The leg of a parcel drone joins a pivoting socket above to a skid fitting below, leaning 25.5° from upright; 1,000 are needed a year. Distances run down the leg from its upper end. The socket has a 25.15 mm bore, grips the first 36 mm and is crossed by an M3 bolt at 10 mm, parallel to the skid. The lower fitting has a 25.1 mm bore, a ledge at 316 mm and an M2.5 bolt at 304.3 mm, square to the first. A clamp collar for 25 mm sits at 167 mm. A 3 g landing pushes the skid, whose axis is at 326 mm, straight up with 120 N. The leg is also lifted in flight by a small servo, so mass counts.

The neighbours set 25 mm outside and 316 mm long; what remains is the wall and the material. I take 6061-T6 tube with a 0.8 mm wall, sawn to length, drilled and anodised.

Landing bends the leg most at the socket's mouth. The part of the force square to the tube is 120 × sin 25.5° = 52 N, and it acts 290 mm away, so the moment is 15 N m. The section modulus is 357 mm³, which gives 42 MPa against a yield near 240. That leaves room for a landing on one end of the skid.

The tube weighs about 52 g, which keeps the servo's work small.

Each bolt hole goes through both walls: 3.4 mm at the top and 2.9 mm at the bottom, turned by 90°. Both lie inside the fittings, which support the thin wall there, and away from the place of highest bending.

The part in CadQuery (millimetres):

```python
"""Leg tube, drawn upside down: z = 0 at its upper end, and z runs down the leg."""

from math import cos, radians
import cadquery as cq

CLEAR = {2.2: 2.5, 2.5: 2.9, 2.9: 3.2, 3: 3.4}  # clearance hole by screw size
PIVOT_Z = 332
LEG_ANGLE = 25.5
LEG_D, LEG_WALL, LEG_START, LEG_TUBE_L = 25, 0.8, 26, 316
FOOT_D = 28
LEG_L = (PIVOT_Z - FOOT_D / 2) / cos(radians(LEG_ANGLE))
CROSS_AT = 36
TEE_SCREWS = [(22, 15.5), (0, 13)]
LEG_HOLES = [CROSS_AT - LEG_START, LEG_L - TEE_SCREWS[0][0] - LEG_START]

diameter = LEG_D
wall = LEG_WALL
length = LEG_TUBE_L
holes = [(LEG_HOLES[0], 3, "XZ"), (LEG_HOLES[1], 2.5, "YZ")]

result = cq.Workplane("XY").circle(diameter / 2).circle(diameter / 2 - wall).extrude(length)
for z, screw, plane in holes:
    result = result.cut(
        cq.Workplane(plane, origin=(0, 0, z)).circle(CLEAR[screw] / 2).extrude(diameter, both=True)
    )
```
